This wall closes the front of a drilling rig's hood and carries the flushing air's fittings outside.

Positions are from the underside of the hood's floor, on the centre line (y to the left, then height):

- It must cover the hood's end: 756 wide, sides up to 438, sloping to a flat of 270 at 549. The lower corners are rounded with 63 mm.
- Oiler, 1.8 kg: one M10 thread at (58, 293).
- Air manifold, 4.5 kg: M10 threads at (-40, 173) and (170, 173).
- The manifold's air pipe, 38 mm, ends level with the wall's outer face at (343, 333). Its 25 mm hose comes through the wall from inside, and does not move.
- Two hoses of 24 mm, two of 10 and two thin leads leave together at about (-215, 148), and move with the machine.
- Rain and splashed mud.
- One per rig, 25 rigs a year.

A flat sheet does this job. The floor and the hood's frame are welded to its edge and stiffen it, and the fittings weigh only 6.3 kg. I laser-cut it from 3 mm DC01, with the hood's outline as its own, so there is no flange to bend.

The fittings have their own threads. The wall therefore needs only 11 mm clearance holes: one for the oiler and two for the manifold. The air hose reaches its pipe through a 39 mm hole, which leaves 15.5 mm of sheet to the side edge.

Hoses that move would chafe on a cut edge. They share one window, 130 x 120 with 50 mm corners, round enough for a rubber edge trim to follow. The trim takes 2 mm all round, and there is still room to pass the hoses one by one with their ends on. Near the top the sheet has no holes: nothing is fixed there, and even a 5 mm hole would let rain in.

The model, in CadQuery:

```python
"""Hood front. Heights are from the ground, which is 817 below the underside of the hood's floor."""

import cadquery as cq

CLEAR = {3: 3.4, 4: 4.5, 6: 6.6, 8: 9, 10: 11, 12: 13.5, 16: 17.5, 20: 22}
DECK_Z = 757
CROSS_T = 20
HOOD_RAIL = 40
HOOD_FRONT = -440
HOOD_Z = DECK_Z + CROSS_T + HOOD_RAIL
SHEET = 3
BEND_R = 6
HOOD_Y = 378
EAVE_Z = 1255
ROOF_Y = 135
ROOF_Z = 1366
SILL_R = 60
BUNDLE_WINDOW = (130, 120, 50)
OILER = (58, 1110)
MANIFOLD_Y = (-40, 170)
MANIFOLD_Z = 990
BUNDLE_WAY = (-215, 965)
AIR_WAY = (343, 1150)


def make_front_wall():
    plane = cq.Plane.named("YZ", (HOOD_FRONT - SHEET, 0, 0))
    half = [(HOOD_Y, HOOD_Z), (HOOD_Y, EAVE_Z), (ROOF_Y, ROOF_Z)]
    wall = (
        cq.Workplane(plane)
        .polyline(half + [(-y, z) for y, z in half[::-1]])
        .close()
        .extrude(SHEET)
        .edges("|X").edges("not <Z").fillet(BEND_R + SHEET)
        .edges("|X").edges("<Z").fillet(SILL_R + SHEET)
    )

    width, height, radius = BUNDLE_WINDOW
    window = (
        cq.Workplane(plane)
        .center(*BUNDLE_WAY)
        .rect(width, height)
        .extrude(SHEET)
        .edges("|X").fillet(radius)
    )
    bolt_holes = (
        cq.Workplane(plane)
        .pushPoints([OILER, *[(y, MANIFOLD_Z) for y in MANIFOLD_Y]])
        .circle(CLEAR[10] / 2)
        .extrude(SHEET)
    )
    air_hole = cq.Workplane(plane).center(*AIR_WAY).circle(39 / 2).extrude(SHEET)
    return wall.cut(window).cut(bolt_holes).cut(air_hole)


result = make_front_wall()
```
